This is the upper housing of a window cleaning robot. Heights count from the glass, x and y from the robot's middle. It closes at z = 33 on a tray 272.6 x 131.6 mm with half-round ends and a tongue 129.2 wide. Six screw towers end at z = 48, at (±25, ±119), (-53, 31) and (53, -31); 5 mm rope eyes lie at y = ±131, on tubes ending at z = 40.1.

A handle's 64 x 65 mm foot lands at z = 74.2, with four screws at radius 25.5 (35, 145, 215, 325°); a 36 mm motor rises through it. Along y sit a 71 x 54 x 1.1 panel from 51.5, three lamps at 77.5 (pitch 11.2), a receiver at 92, a buzzer, a 49 x 15.5 label at -61.2, an M12 button at -78.5 and an M8 jack at -96.5. A lamp board (top z = 59.6) screws on at (16.5, 81) and (-16.5, 98); the battery's foam, to be squeezed by 1 mm, ends at z = 55 when free, round (-45, 64.5). The handle pulls with 150 N, and in a fall the rope pulls outward with 400 N. 50,000 a year.

The housing has to hold many small things in place and pass a 150 N pull to six towers, 25 N each if they share it evenly. The two at the sides stand nearest the handle and may take more, at most 75 N each: 3.4 MPa in a boss's 22 mm², where ABS bears about 40. ABS, injection moulded with a 2.2 mm wall, takes thread-forming screws and needs no paint.

Everything opens along one pull, so a two-plate mould does it. Six bosses, about 6.4 mm at the root, come down to the towers, each with a rib to steady it. Their pilot holes stop at z = 61 in the two at the sides and at z = 59 in the four at the ends, which leaves about 2 mm of skin; up to z = 64 and z = 61 they would leave less than 0.1 mm and about 0.4 mm. The screws reach only z = 55.5. Two more carry the lamp board, and two ribs press on the battery's foam.

The top is a sphere of 750 mm radius. Button and jack need a flat face, so they share a seat 18.5 x 35 mm, sunk 1.1 mm. Panel, label and handle foot have recesses that locate them.

The middle opening is a 41 mm circle with a 22 x 57 mm slot across it: the circle clears the motor, the slot leaves room for its lead and cooling air. Seven 2 mm holes let the buzzer out. At each end a groove, open outward, leads the rope to its eye, whose edge takes the bend in a fall; that needs a test. A square edge could cut the rope, so it is rounded to 1.5 mm.

The model, in build123d:

```python
"""Shell."""

import math
from functools import cache
from build123d import *

DRAFT = 0.7  # degrees, on bosses, ribs and pilot holes
LEAN = math.tan(math.radians(DRAFT))
WALL = 2.0
BOSS_D, PILOT_D, CLEAR_D = 6.2, 2.3, 3.2  # for 2.9 thread-forming screws
SMALL_BOSS_D = 5.0
SMALL_PILOT_D = 1.7
LEAD_IN = 0.3
STRAIGHT = 70.5  # half the straight side of shell and chassis
SHELL_WALL = 2.2
SEAM_Z = 33
SHELL_RINGS = [(67, SEAM_Z, 1, 0), (66.6, 43, 1, 0.5), (64.2, 44.8, 0.9, 0.6), (57, 61, 0.8, 0.7)]
SHELL_BLENDS = (1.6, 2, 5)  # radii on the outside, at the second to the fourth ring
SHOULDER_W, SHOULDER_Z, SHOULDER_END_Z = 46, 73, 64.3  # top of the chamfer: amidships, and at the ends
PLATEAU_L, PLATEAU_W, PLATEAU_R, PLATEAU_Z, PLATEAU_END_Z = 105.5, 44, 32, 76, 70.6  # where the plateau's ramp points
CROWN_Z, CROWN_R, CROWN_BLEND = 75.5, 750, 2.5  # the top face is a sphere
ROPE_Y = 131
ROPE_D = 5
ROPE_EDGE_R = 1.5  # the rope bends over this edge in a fall; a square one could cut it
GROOVE_W, GROOVE_Z, GROOVE_DRAFT = 11, 42.4, 2.5
PANEL_W, PANEL_Y0, PANEL_Y1, PANEL_BOW, PANEL_T = 71, 51.5, 105.5, 8, 1.1
LAMP_Y, LAMP_PITCH, LAMP_HOLE_D = 77.5, 11.2, 3.2
EYE_Y, EYE_D = 92, 7  # opening behind the panel, whose tint passes infrared
SOUND_D, SOUND_PITCH, SOUND_ROWS = 2, 3.9, [(112, 4), (108.4, 3)]
LABEL_W = 49
LABEL_L = 15.5
LABEL_Y = -61.2
LABEL_SINK = 0.6
SOCKET_PAD_W, SOCKET_PAD_L, SOCKET_PAD_Y, SOCKET_PAD_SINK = 18.5, 35, -87.5, 1.1
BUTTON_Y = -78.5
BUTTON_THREAD = 12
JACK_Y, JACK_THREAD = -96.5, 8
TOWERS = [(25, 119), (-25, 119), (-53, 31), (-25, -119), (25, -119), (53, -31)]  # shell screws
TOWER_Z = 48
NECK_Z = 74.2
NECK_ROWS = [(NECK_Z, 32, 32.5), (84, 32.7, 34.8), (93, 34.4, 40.2), (101, 37.5, 49), (106.5, 40.9, 57.4)]
NECK_SCREW_R = 25.5
NECK_SCREW_ANGLES = (35, 145, 215, 325)
THROAT_D, THROAT_SLOT = 41, (22, 57)  # lets the fan motor, its lead and its cooling air into the grip
TOP_Z = 120
BATTERY_AT, BATTERY_SIZE, BATTERY_Z = (-45, 64.5), (18, 51, 26), 26
FOAM_SIZE, FOAM_SQUEEZE = (16, 30, 3), 1
SMALL_BOARD_T = 1.2
LAMP_BOARD_Z = 58.4
LAMP_SCREWS = [(16.5, 81), (-16.5, 98)]


def polar(r, angle):
    return (r * math.cos(math.radians(angle)), r * math.sin(math.radians(angle)))


def post(at, d, z0, z1):
    """A round boss or core: d across at z0, drafted toward z1."""
    high = abs(z1 - z0)
    return Solid.make_cone(d / 2, d / 2 - high * LEAN, high, Plane((*at, z0), x_dir=(1, 0, 0), z_dir=(0, 0, z1 - z0)))


def rod(at, d, z0, z1):
    """A plain cylinder from z0 to z1."""
    return Solid.make_cylinder(d / 2, abs(z1 - z0), Plane((*at, min(z0, z1))))


def block(x0, x1, y0, y1, z0, z1):
    """A rib or pocket: x0 to x1 and y0 to y1 at z0, drafted toward z1."""
    high, lean = abs(z1 - z0), abs(z1 - z0) * LEAN
    base = Plane((x0, y1, z0), x_dir=(1, 0, 0), z_dir=(0, -1, 0)) if z1 > z0 else Plane((x0, y0, z0), x_dir=(1, 0, 0), z_dir=(0, 1, 0))
    return Solid.make_wedge(x1 - x0, high, y1 - y0, lean, lean, x1 - x0 - lean, y1 - y0 - lean, base)


def lead_in(at, d, z0, z1):
    return Solid.make_cone(d / 2 + LEAD_IN, d / 2 - LEAD_IN, 2 * LEAD_IN, Plane((*at, z0), x_dir=(1, 0, 0), z_dir=(0, 0, z1 - z0)))


def pilot(at, d, z0, z1):
    """A drafted hole from its mouth at z0 to z1, d across half way down."""
    mouth = d + abs(z1 - z0) * LEAN
    return post(at, mouth, z0, z1).fuse(lead_in(at, mouth, z0, z1))


def profile(*corners):
    """A section in the XZ plane through (x, z) or (x, z, corner radius)."""
    face = Face(Wire.make_polygon([(c[0], 0, c[1]) for c in corners]))
    for x, z, r in (c for c in corners if len(c) == 3):
        face = face.fillet_2d(r, [face.vertices().sort_by_distance((x, 0, z))[0]])
    return face


def race(section, straight):
    """A section run round a track of two straights along y and two half circles."""
    half = [Solid.revolve(section, 180, Axis.Z).translate((0, straight, 0)), Solid.extrude(section.translate((0, -straight, 0)), (0, 2 * straight, 0))]
    return half[0].fuse(half[1], *(s.rotate(Axis.Z, 180) for s in half)).clean()


def oval(length, width, r, z, end_z=None):
    """An outline of four arcs: half length, half width, end radius; arched along y if its ends lie at end_z."""
    big = ((length - r) ** 2 + width**2 - r**2) / (2 * (width - r)) if width > r else math.inf
    x, rise = polar(r, math.degrees(math.atan2(length - r, big - width)))
    y = length - r + rise
    drop = 0 if end_z is None else z - end_z
    p = [(u, v, z - drop * (v / length) ** 2) for u, v in [(x, -y), (width, 0), (x, y), (0, length), (-x, y), (-width, 0), (-x, -y), (0, -length), (x, -y)]]
    straight = width == r and not drop
    return Wire([Edge.make_line(p[k], p[k + 2]) if straight and k % 4 == 0 else Edge.make_three_point_arc(*p[k : k + 3]) for k in (0, 2, 4, 6)])


def crown(depth=0.0):
    return Solid.make_sphere(CROWN_R - depth, Plane((0, 0, CROWN_Z - CROWN_R), x_dir=(0, 0, -1), z_dir=(1, 0, 0)))


def on_crown(y, depth, along=0.0):
    """The plane that lies depth under the top face at y; its origin is shifted along it."""
    up = Vector(0, y, math.sqrt(CROWN_R**2 - y**2)) / CROWN_R
    return Plane(Vector(0, 0, CROWN_Z - CROWN_R) + up * (CROWN_R - depth) + up.cross(Vector(1, 0, 0)) * along, x_dir=(1, 0, 0), z_dir=up)


def on_socket_pad(y):
    return on_crown(SOCKET_PAD_Y, SOCKET_PAD_SINK, y - SOCKET_PAD_Y)


def panel_outline(grow=0.0):
    w, arch_y = PANEL_W / 2 + grow, PANEL_Y1 - PANEL_W / 2
    with BuildSketch(Plane.XY.offset(TOWER_Z)) as outline:
        with BuildLine():
            Line((w, PANEL_Y0 - grow), (w, arch_y))
            ThreePointArc((w, arch_y), (0, PANEL_Y1 + grow), (-w, arch_y))
            Line((-w, arch_y), (-w, PANEL_Y0 - grow))
            ThreePointArc((-w, PANEL_Y0 - grow), (0, PANEL_Y0 + PANEL_BOW - grow), (w, PANEL_Y0 - grow))
        make_face()
        fillet(outline.vertices().group_by(Axis.Y)[0], 2 + grow)
    return Solid.extrude(outline.sketch.face(), (0, 0, 40))


def seat(plane, width, length, radius):
    """A flat seat on that plane, open upward along the pull."""
    with BuildSketch(plane) as outline:
        RectangleRounded(width, length, radius)
    return Solid.extrude(outline.sketch.face(), (0, 0, 10))


@cache
def shell_skin(inset=0.0):
    """The shell's outer body with its recesses, or the same shape inset by up to a wall."""
    rings = [oval(STRAIGHT + w - inset * dw, w - inset * dw, w - inset * dw, z - inset * dz) for w, z, dw, dz in SHELL_RINGS]
    w = SHOULDER_W - inset * 0.5
    rings.append(oval(STRAIGHT + w, w, w, SHOULDER_Z - inset * 0.95, SHOULDER_END_Z - inset * 0.95))
    plateau = [size - inset * 0.6 for size in (PLATEAU_L, PLATEAU_W, PLATEAU_R)]
    rings.append(oval(*plateau, PLATEAU_Z - inset * 0.9, PLATEAU_END_Z - inset * 0.9))
    rings.append(oval(*(size - 2 for size in plateau), PLATEAU_Z + 8))
    r, rise = GROOVE_W / 2 + inset, 30
    groove = race(profile((0, GROOVE_Z - inset), (r, GROOVE_Z - inset), (r + rise * math.tan(math.radians(GROOVE_DRAFT)), GROOVE_Z + rise), (0, GROOVE_Z + rise)), 10)
    with BuildPart() as skin:
        add(Solid.make_loft(rings, ruled=True))
        if not inset:
            for ring, radius in zip(rings[1:], SHELL_BLENDS):
                fillet([edge for edge in skin.edges() if ring.distance_to(edge @ 0.5) < 0.001], radius)
        add(crown(inset), mode=Mode.INTERSECT)
        if not inset:
            fillet(skin.faces().filter_by(GeomType.SPHERE).edges(), CROWN_BLEND)
        add([groove.translate((0, side * (ROPE_Y + 10.6), 0)) for side in (1, -1)], mode=Mode.SUBTRACT)
        add(panel_outline(0.15 + inset) - crown(PANEL_T + inset), mode=Mode.SUBTRACT)
        add(rod((0, 0), 2 * (NECK_ROWS[0][2] + 0.2 + inset), NECK_Z - inset, TOP_Z), mode=Mode.SUBTRACT)
        add(seat(on_crown(SOCKET_PAD_Y, SOCKET_PAD_SINK + inset), SOCKET_PAD_W + inset, SOCKET_PAD_L + inset, (SOCKET_PAD_W + inset) / 2 - 0.1), mode=Mode.SUBTRACT)
        if not inset:
            add(seat(on_crown(LABEL_Y, LABEL_SINK), LABEL_W + 0.6, LABEL_L + 0.6, 2.3), mode=Mode.SUBTRACT)
    return skin.part


def throat(z0, z1):
    with BuildSketch(Plane.XY.offset(z0)) as opening:
        Circle(THROAT_D / 2)
        RectangleRounded(*THROAT_SLOT, 3)
    return Solid.extrude(opening.sketch.face(), (0, 0, z1 - z0))


def rope_eye(y):
    """The rope's hole through its groove's floor, with the upper edge rounded."""
    r, clear, low = ROPE_D / 2, GROOVE_W / 2 - 1, GROOVE_Z - 5
    section = profile((0, low), (r, low), (r, GROOVE_Z, ROPE_EDGE_R), (clear, GROOVE_Z), (clear, GROOVE_Z + 1), (0, GROOVE_Z + 1))
    return Solid.revolve(section, 360, Axis.Z).translate((0, y, 0))


LAMPS = [(k * LAMP_PITCH, LAMP_Y) for k in (-1, 0, 1)]
NECK_SCREWS = [polar(NECK_SCREW_R, a) for a in NECK_SCREW_ANGLES]

room, half_way = shell_skin(SHELL_WALL), shell_skin(SHELL_WALL / 2)
bx, by = BATTERY_AT
rib_z = BATTERY_Z + BATTERY_SIZE[2] + FOAM_SIZE[2] - FOAM_SQUEEZE
lamp_z = LAMP_BOARD_Z + SMALL_BOARD_T
with BuildPart() as inside:  # bosses and ribs
    for x, y in TOWERS:
        add(post((x, y), BOSS_D + 0.4, 70, TOWER_Z))
        outward = math.degrees(math.atan2(y - max(min(y, STRAIGHT), -STRAIGHT), x))
        add(block(1.5, 9, -0.8, 0.8, 70, TOWER_Z + 1).rotate(Axis.Z, outward).translate((x, y, 0)))
    add([post(at, SMALL_BOSS_D, 72, lamp_z) for at in LAMP_SCREWS])
    add([block(bx - 5, bx + 7, by + dy - 0.8, by + dy + 0.8, 74, rib_z) for dy in (-8, 8)])
    add(half_way, mode=Mode.INTERSECT)
with BuildPart() as shell:
    add(shell_skin())
    add(room, mode=Mode.SUBTRACT)
    add(inside.part)
    # the shell screws' pilot holes leave about 2 mm of skin
    add([pilot(at, PILOT_D - 0.1, TOWER_Z, 59) for at in TOWERS if abs(at[1]) > STRAIGHT], mode=Mode.SUBTRACT)
    add([pilot(at, PILOT_D - 0.1, TOWER_Z, 61) for at in TOWERS if abs(at[1]) < STRAIGHT], mode=Mode.SUBTRACT)
    add([pilot(at, SMALL_PILOT_D, lamp_z, on_crown(at[1], PANEL_T + WALL).origin.Z) for at in LAMP_SCREWS], mode=Mode.SUBTRACT)
    add(throat(60, TOP_Z), mode=Mode.SUBTRACT)
    add([rope_eye(y) for y in (ROPE_Y, -ROPE_Y)], mode=Mode.SUBTRACT)
    with BuildSketch(Plane.XY.offset(GROOVE_Z - 5)):
        with Locations(*[((k - (n - 1) / 2) * SOUND_PITCH, y) for y, n in SOUND_ROWS for k in range(n)]):
            Circle(SOUND_D / 2)
        with Locations(*LAMPS):
            Circle(LAMP_HOLE_D / 2 + 0.1)
        with Locations((0, EYE_Y)):
            Circle(EYE_D / 2)
        with Locations(*NECK_SCREWS):
            Circle(CLEAR_D / 2)
        for y, thread in ((BUTTON_Y, BUTTON_THREAD), (JACK_Y, JACK_THREAD)):
            with Locations((0, on_socket_pad(y).origin.Y + 0.13)):
                Circle(thread / 2 + 0.2)
    extrude(amount=45, mode=Mode.SUBTRACT)

result = shell.part
```
